This part guides the top of a height gauge's slider on its main column, a hard-chromed bar of 14.98 mm with rack teeth that reach 38 degrees either side of the rack's middle. It fits an 18 mm bore, 12 mm deep, in the slider; 27 mm below the flat seat at the bore's mouth a sprung pad presses on the column opposite the rack with 29 N, drawing the slider against the rack side, and that preload must resist a tilting moment of 1,060 N mm about the top of the guide. At the upper end of the stroke a rubber ring 20.6 mm across lands on it. Expect oil film and fine chips, and a demand of 3,000 a year.

To keep the slider from rocking, the guide has to reach 1,060 / 29 = 36.6 mm above the pad. A bush that ended at its seat would reach only 27 mm, or 783 N mm. A collar 10.5 mm high therefore carries the bore up to 37.5 mm, which gives 29 x 37.5 = 1,090 N mm. The collar is 21 mm across, with a flat end of 20 mm, so nearly all of the rubber ring lands on it.

The 15 mm bore is relieved on the rack side by a 14 mm cut set 0.75 mm off centre. The column then lies on two lands 46 degrees either side, as in a vee, clear of the teeth and without sideways play. Of the pad's force, each land carries at most 29 / (2 x cos 46°) = 21 N.

Phosphor bronze runs well on chrome under a thin oil film, and the piece is turned from bar. Its 17.95 mm spigot has 0.05 mm of room in the slider, so it can be bonded while it stands aligned on the column.

The part in build123d (millimetres):

```python
"""Upper bush."""

from build123d import *

BOND = 0.05
EDGE = 0.2
COLUMN_D = 15
BUSH_D = 18
BUSH_L = 12
COLLAR_D = 21
UPPER_COLLAR = 10.5
VEE_D, VEE_X = 14, 0.75  # relieves the main bushes over the rack: the column lies on two lands, as in a vee


def length(steps):
    return sum(l for _, l in steps)


def flank(steps, start=0, edge=EDGE):
    """The (radius, z) corners of a stepped round piece, its outer edges chamfered."""
    radii, z, points = [0, *(d / 2 for d, _ in steps), 0], start, []
    for before, r, after, (_, l) in zip(radii, radii[1:], radii[2:], steps):
        points += [(r - edge, z), (r, z + edge)] if r - before > edge else [(r, z)]
        z += l
        points += [(r, z - edge), (r - edge, z)] if r - after > edge else [(r, z)]
    return points


def section(points, plane=Plane.XZ):
    with BuildSketch(plane) as sketch:
        with BuildLine():
            Polyline(points, close=True)
        make_face()
    return sketch.sketch


def stepped(steps, start=0, edge=EDGE):
    return section([(0, start), *flank(steps, start, edge), (0, start + length(steps))])


def sleeve(steps, bore, start=0, edge=EDGE):
    with BuildPart() as part:
        revolve(stepped(steps, start, edge), Axis.Z)
        Hole(bore / 2)
    return part.part


def bush_steps(collar, d=COLLAR_D):
    return [(BUSH_D - BOND, BUSH_L), (d, collar)]


collar = UPPER_COLLAR

with BuildPart() as part:
    add(sleeve(bush_steps(collar), COLUMN_D, -BUSH_L, 0.5))
    with Locations((VEE_X, 0)):
        Hole(VEE_D / 2)

result = part.part
```
